This shaft drives the walking motion of a test manikin at up to 56 rpm. From its middle plane, two bearings of 25 mm bore sit at 60 mm to each side, a belt pulley sits in the middle, and a crank 20 mm thick sits at each end with its outer face at 132 mm. Pulley and cranks have 25 mm bores with keyways for keys 8 mm wide, 7 mm high and 16 mm long, and each crank's keyway points to its pin. Set screws in the bearing rings, the pulley and the cranks hold them in place along the shaft. The cranks must stand exactly half a turn apart. A slip hub limits the torque to 45 N m, and a caught limb pulls on a crank's pin with 750 N, 260 mm from the middle plane. Twelve shafts a year are needed.

All bores are 25 mm, so the shaft is one plain diameter, 24.98 mm, and 264 mm long. It starts as C45 bar, faced and chamfered. The key seats are milled, and the shaft is ground to size before a thin zinc plating, so bearings and hubs slide on from either end.

Bending decides more than torque. The pull acts 200 mm outside the bearing: 750 × 200 = 150 N m, and over 1,530 mm³ that is 98 MPa.

Three seats, 4 mm deep, hold the keys. The two end seats are cut on opposite sides, which sets the cranks half a turn apart without any adjusting. At 45 N m a key pushes with 45 / 0.0125 = 3,600 N. Its straight flank is 8 mm long and 3.3 mm deep in the shaft, which gives 136 MPa.

CAD program (CadQuery, mm):

```python
"""Crankshaft, standing with one end on z = 0; the brief's middle plane is at z = 132."""

import cadquery as cq

LEAD_IN = 0.5
CRANK_T = 20
SHAFT_D = 25
KEY_W = 8
KEY_H = 7
KEY_L = 16
KEY_SEAT = 4
CRANK_X = 132  # outer face of the cranks

KEY_SEATS = [(CRANK_T / 2, 1), (CRANK_X, 1), (2 * CRANK_X - CRANK_T / 2, -1)]  # (z, side): the cranks stand half a turn apart
KEY_FLOOR = SHAFT_D / 2 - KEY_SEAT


def key_seat(z, side=1):
    return cq.Plane(origin=(side * KEY_FLOOR, 0, z), xDir=(0, 0, 1), normal=(side, 0, 0))


piece = (
    cq.Workplane("XY")
    .circle((SHAFT_D - 0.02) / 2)
    .extrude(2 * CRANK_X)
    .faces("<Z or >Z")
    .edges()
    .chamfer(LEAD_IN)
)

for seat in KEY_SEATS:
    piece = piece.cut(cq.Workplane(key_seat(*seat)).slot2D(KEY_L, KEY_W).extrude(KEY_H))

result = piece
```
